A robot's head, which always hangs forward of its tilt axis, is tilted by a worm drive. It must stay where it is when the power goes off. You design the worm.

All lengths count from the motor's face. The motor's shaft is 5 mm thick and 15 mm long, with a flat (4.5 mm over it) from 3 mm on. The far end runs in a ball bearing with a 4 mm bore, whose near face lies at 77 mm; only its inner ring, 6.9 mm across, may be touched. The bearing takes the thrust, so the worm must be held against it.

The acetal wheel has module 2, 30 right-handed teeth and a 20° pressure angle. Its axis crosses at 57 mm, 42 mm from yours. One turn of the worm moves it by one tooth.

Load: up to 4 N m at the wheel, with the worm at up to 600 rpm. The mesh is greased for life. 4,000 a year.

The wheel's pitch radius is 30 mm, so 42 mm between axes leaves 12 mm for the worm. One start of module 2 has a lead of 6.28 mm and a lead angle of atan(2 / 24) = 4.8°. Greased brass on acetal has a friction angle of around 9° (estimate), so by this estimate the wheel cannot drive the worm. That holds only while the friction coefficient stays above about 0.08, and a grease with PTFE can come near it: try a run-in, greased pair under the head's weight, with the power off, before the grease is chosen for good.

Brass slides well on acetal and cuts freely, so the worm is turned from bar, thread included. The thread runs from 43 to 71 mm: 28 mm, centred under the wheel.

Toward the motor it slims to an 11 mm hub with a 5 mm bore, 22 mm deep. An M4 set screw, 10 mm from the motor's face, bears on the shaft's flat. At the far end a nose of 6.5 mm touches the bearing's inner ring only. An M4 thread in it takes a screw that clamps the ring, so the thrust of 4 N m / 30 mm = 133 N goes into the bearing and not into the motor.

The model, in build123d:

```python
"""Worm."""

import functools
import math
from build123d import *

MOTOR_SHAFT = (5, 4.5, 15)
WORM_MODULE = 2
WORM_R = 12
WORM_LEAD = math.pi * WORM_MODULE
WORM_HUB, WORM_THREAD, WORM_NOSE, WORM_SET = (11, 4, 26), (43, 71), (6.5, 75, 77), 10  # along the worm from the motor's face
AXES = {"X": Vector(1, 0, 0), "Y": Vector(0, 1, 0), "Z": Vector(0, 0, 1)}
CUT = Mode.SUBTRACT


def tan(angle):
    return math.tan(math.radians(angle))


def across(axis, level):
    """The sketch plane square to an axis: its coordinates are x, y for Z; y, z for X; x, z for Y."""
    return {"X": Plane.YZ.offset(level), "Y": Plane.XZ.offset(-level), "Z": Plane.XY.offset(level)}[axis]


def outline(corners):
    """A polygon; a corner's third number is its radius."""
    with BuildSketch() as sketch:
        with BuildLine():
            Polyline(*[c[:2] for c in corners], close=True)
        make_face()
        for corner in corners:
            if len(corner) > 2 and corner[2] > 0:
                fillet(sketch.vertices().sort_by_distance((*corner[:2], 0))[0], corner[2])
    return sketch.face()


def peg(at, d, root, tip, axis="Z", draft=0):
    """A pin of diameter d at its tip, thicker by the draft toward its root."""
    on = Plane(across(axis, root).from_local_coords(at), z_dir=AXES[axis] * (tip - root))
    length = abs(tip - root)
    return Solid.make_cone(d / 2 + length * tan(draft), d / 2, length, on) if draft else Solid.make_cylinder(d / 2, length, on)


def pegs(spots, d, root, tip, axis="Z", draft=0):
    return [peg(at, d, root, tip, axis, draft) for at in spots]


def holes(spots, d, start, end, axis="Z", draft=0):
    add(pegs(spots, d, start, end, axis, draft), mode=CUT)


def turned(corners, arc=360):
    """A profile of (r, z) corners turned about Z."""
    return Solid.revolve(Plane.XZ * outline(corners), arc, Axis.Z)


def worm_profile():
    """(r, z) of the blank's outside, from the motor's face on z = 0."""
    (hub, start, _), (first, last), (nose, neck, end), tip = WORM_HUB, WORM_THREAD, WORM_NOSE, WORM_R + WORM_MODULE
    return [(hub / 2 - 0.5, start), (hub / 2, start + 0.5), (hub / 2, first), (tip, first), (tip, last), (hub / 2, last), (hub / 2, neck), (nose / 2, neck), (nose / 2, end)]


@functools.cache
def make_worm():  # one start, right-handed; it runs in a silicone grease with PTFE
    root, tip, start = WORM_R - 1.25 * WORM_MODULE, WORM_R + WORM_MODULE + 0.5, WORM_THREAD[0] - WORM_LEAD
    half = lambda r: WORM_LEAD / 4 + (r - WORM_R) * tan(20)
    gap = Plane.XZ * outline([(root, -half(root)), (tip, -half(tip)), (tip, half(tip)), (root, half(root))])
    turn = Solid.sweep(gap, Wire([Edge.make_helix(WORM_LEAD, WORM_LEAD, WORM_R)]), is_frenet=True)
    with BuildPart() as worm:
        add(Rot(0, 0, 45) * turned([(0, WORM_HUB[1]), *worm_profile(), (0, WORM_NOSE[2])]))
        for k in range(7):
            add(Pos(0, 0, start + k * WORM_LEAD) * turn, mode=CUT)
        holes([(0, 0)], MOTOR_SHAFT[0], WORM_HUB[1], WORM_HUB[2])
        holes([(0, 0)], 4, WORM_NOSE[2], WORM_NOSE[2] - 10)  # M4
        holes([(0, 0)], 3.3, WORM_NOSE[2], WORM_NOSE[2] - 13)
        holes([(0, WORM_SET)], 4, 0, WORM_HUB[0], "X")  # M4
    return worm.part


result = make_worm()
```
